- Carries the turning bell of a drone's motor; the propeller bolts to the bell's top.
- Datum: underside of the lower bearing, heights upwards.
- Bearings: two 6901 (12 mm bore), at 0 to 6 and 19 to 25 mm, with a spacer between their inner rings.
- Bell: a 12 mm bore from 29 to 41 mm. A loose collar fills the space down to the upper bearing.
- Propeller hub: 3 mm plate on the bell's top face, with a 16 mm hole that must be centred.
- Electronics begin 9 mm below the datum.
- Load: 145 N upwards. Drive torque goes straight from bell to propeller. Up to 4,440 rpm.
- The shaft enters from above.
- Spray; 1,600 a year.

With no drive torque in it, the shaft has two jobs: to keep the bell true and to hold it down against 145 N of lift. I turn it from 303 stainless, which resists spray and cuts easily, and grind the seats.

A head of 15.96 mm diameter, 2.5 mm high, lies on the bell's top face. Lift pushes the bell against it, so the thrust does not rest on the press fit alone. The head also centres the propeller's 16 mm hole and stays below its 3 mm plate.

The bell's seat is 12.05 mm, a 0.05 mm press. The bearing seats are 12.005 mm. Between them a waist of 11.8 mm needs no grinding. Where the bell's seat meets the head, a grinding wheel would leave a round corner, and the head would then stand off the bell's face by up to that corner's radius. So the seat has an undercut there, 2 mm wide and 0.3 mm deep, in which the wheel runs out; 10 mm of the press remain.

A clip in a 9 mm groove under the lower bearing takes the lift, with 0.15 mm of end play. Tension at the groove is only 145 / 64 mm² = 2.3 MPa.

The part in CadQuery (millimetres):

```python
"""Motor shaft, upright. The brief's datum, the underside of the lower bearing, lies at z = 8 (HUB_SEAT)."""

import cadquery as cq

HUB_SEAT = 8
BEARING_BORE = 12
BEARING_W = 6
LIP_Z = 33
BELL_CEILING = 37
PEDESTAL_TOP = 49
SHAFT_SEAT_D = 12.005
SHAFT_WAIST_D = 11.8
SHAFT_END, SHAFT_HEAD_D, SHAFT_HEAD_H, SHAFT_PRESS = 4.5, 16, 2.5, 0.05
CLIP_GROOVE_D, CLIP_T, END_PLAY = 9, 1.1, 0.15  # DIN 6799
UNDERCUT_W, UNDERCUT_DEPTH = 2, 0.3  # under the head, where the grinding wheel runs out


def ring(outside, inside, length):
    return cq.Workplane("XY").circle(outside / 2).circle(inside / 2).extrude(length)


CLIP_GROOVE = (HUB_SEAT - END_PLAY - CLIP_T, HUB_SEAT - END_PLAY + 0.05)
SHAFT_WAIST = (HUB_SEAT + BEARING_W + 1, LIP_Z - BEARING_W - 1)
UNDERCUT = (PEDESTAL_TOP - UNDERCUT_W, PEDESTAL_TOP)
UNDERCUT_D = BEARING_BORE + SHAFT_PRESS - 2 * UNDERCUT_DEPTH


def shaft_profile():
    """From the clip end to the head, without the clip's groove, the waist and the undercut."""
    r, press, top = SHAFT_SEAT_D / 2, (BEARING_BORE + SHAFT_PRESS) / 2, PEDESTAL_TOP + SHAFT_HEAD_H
    return [(r - 0.5, SHAFT_END), (r, SHAFT_END + 0.5), (r, BELL_CEILING - 0.5), (press, BELL_CEILING), (press, PEDESTAL_TOP),
            (SHAFT_HEAD_D / 2 - 0.02, PEDESTAL_TOP), (SHAFT_HEAD_D / 2 - 0.02, top - 0.5), (SHAFT_HEAD_D / 2 - 0.52, top)]


shaft = (
    cq.Workplane("XZ")
    .polyline([(0, SHAFT_END), *shaft_profile(), (0, PEDESTAL_TOP + SHAFT_HEAD_H)])
    .close()
    .revolve(360, (0, 0), (0, 1))
)
for d, (low, high) in ((CLIP_GROOVE_D, CLIP_GROOVE), (SHAFT_WAIST_D, SHAFT_WAIST), (UNDERCUT_D, UNDERCUT)):
    shaft = shaft.cut(ring(20, d, high - low).translate((0, 0, low)))

result = shaft
```
